The upper run of a model excavator's track rests on small rollers, and each roller hangs on one side from a support that stands on the beam. Take the beam's flat top and the track's middle plane as datums. The roller's axle is 16 mm above the beam. It is a shoulder screw with an M5 thread 9.5 mm long, whose shoulder seats 12.5 mm inboard of the middle plane. The beam is bent from 2 mm sheet: its side is 24 mm from that plane, but its top is flat only to 20 mm, where a bend of 4 mm outer radius begins. The track's shoes pass 30.5 mm above the beam. The roller presses down with about 40 N at the middle plane. With four supports in each machine, 800 are needed a year, in a painted and welded frame that gets wet and muddy.

The screw's thread sets the thickness: 9.5 mm of M5 needs a 10 mm plate to take all of it. Laser-cut S235 of that thickness also welds straight onto the beam, so the post needs no foot or screws of its own. Its inboard 2.2 mm stand over the beam's bend, where a gap opens to 0.7 mm; the weld along that edge fills it.

The outline is 12 mm wide at the axle and 16 mm at the beam, with a round top that leaves 3.5 mm of metal about the thread. The top ends 22 mm above the beam, 8.5 mm under the shoes. The roller's 40 N acts 17.2 mm from the middle of the post. At the foot that bends it with 40 x 17.2 / (16 x 10² / 6) = 2.6 MPa, so strength decides nothing here. A tap follows its hole, and the screw's shoulder seats on the post's face, so both must be true after welding. The hole is therefore drilled and tapped after welding, and the face about it skimmed square in the same clamping, so heat can't pull the axle out of line. The post is welded on with that face 12.2 mm from the track's middle plane, and the skim brings it back to the 12.5 mm at which the shoulder seats. The skim may take 0.5 mm at most, which leaves the 9.5 mm that the thread needs.

CAD program (CadQuery, mm):

```python
"""Carrier post. The stub axle is at the origin, the foot toward -y."""

import cadquery as cq

CARRIER_Z = 70
STUB_THREAD = (5, 9.5)
BEAM_TOP = 54
POST_W, POST_FOOT, POST_T = 12, 16, 10

high = CARRIER_Z - BEAM_TOP
post = (
    cq.Workplane("XY")
    .moveTo(-POST_W / 2, 0)
    .lineTo(-POST_FOOT / 2, -high)
    .lineTo(POST_FOOT / 2, -high)
    .lineTo(POST_W / 2, 0)
    .threePointArc((0, POST_W / 2), (-POST_W / 2, 0))
    .close()
    .extrude(POST_T / 2, both=True)
    .cut(cq.Workplane("XY").circle(STUB_THREAD[0] / 2).extrude(POST_T, both=True))
)

result = post
```
